A band saw's table stands on a steel shelf that sticks out 48 mm behind the back wall of the lower housing, and two of these brackets brace the shelf from below, which makes 6,000 a year. Measured from the wall's rear face and the shelf's underside, a box 21 mm deep runs along the wall with its top 82.7 mm down. The table's cradle is bolted to the overhanging part of the shelf, and 30 kg of work may lie on the table's front edge, 274 mm ahead of the wall, or on its rear edge, 161 mm behind it.

Work on the front edge is the worse case: 300 N x 0.274 m = 82 N m, before the table's own weight. If the two brackets took all of it, each would carry 41 N m.

A flat plate on edge suits this load. I cut it by laser from 3.42 mm S235. Against the wall it fills the whole 82.7 mm between shelf and box, where 41,000 / (3.42 x 82.7² / 6) gives about 11 MPa.

Under the shelf it reaches 45 mm, nearly the whole overhang. From there its rear edge slopes in to a foot 17 mm wide, which stays within the box's depth. The foot meets the wall right above the box, where the sheet is backed, so work on the rear edge doesn't press it into unsupported wall.

CAD program (CadQuery, mm):

```python
"""Shelf gusset. z is the height above the floor, and y runs forward from the shelf's rear edge: the wall's rear face is at y = 48, the shelf's underside at z = 886.65."""

import cadquery as cq

BASE_T = 3.42
PLATE_T = 6.35
COLUMN_Y = 27
BACK_Y = 48
SHELF_Z = 893
SHELF_UNDER = SHELF_Z - PLATE_T
BOX_Z1 = 804


result = (
    cq.Workplane("YZ")
    .polyline([(COLUMN_Y + 4, BOX_Z1), (BACK_Y, BOX_Z1), (BACK_Y, SHELF_UNDER), (3, SHELF_UNDER)])
    .close()
    .extrude(BASE_T)
)
```
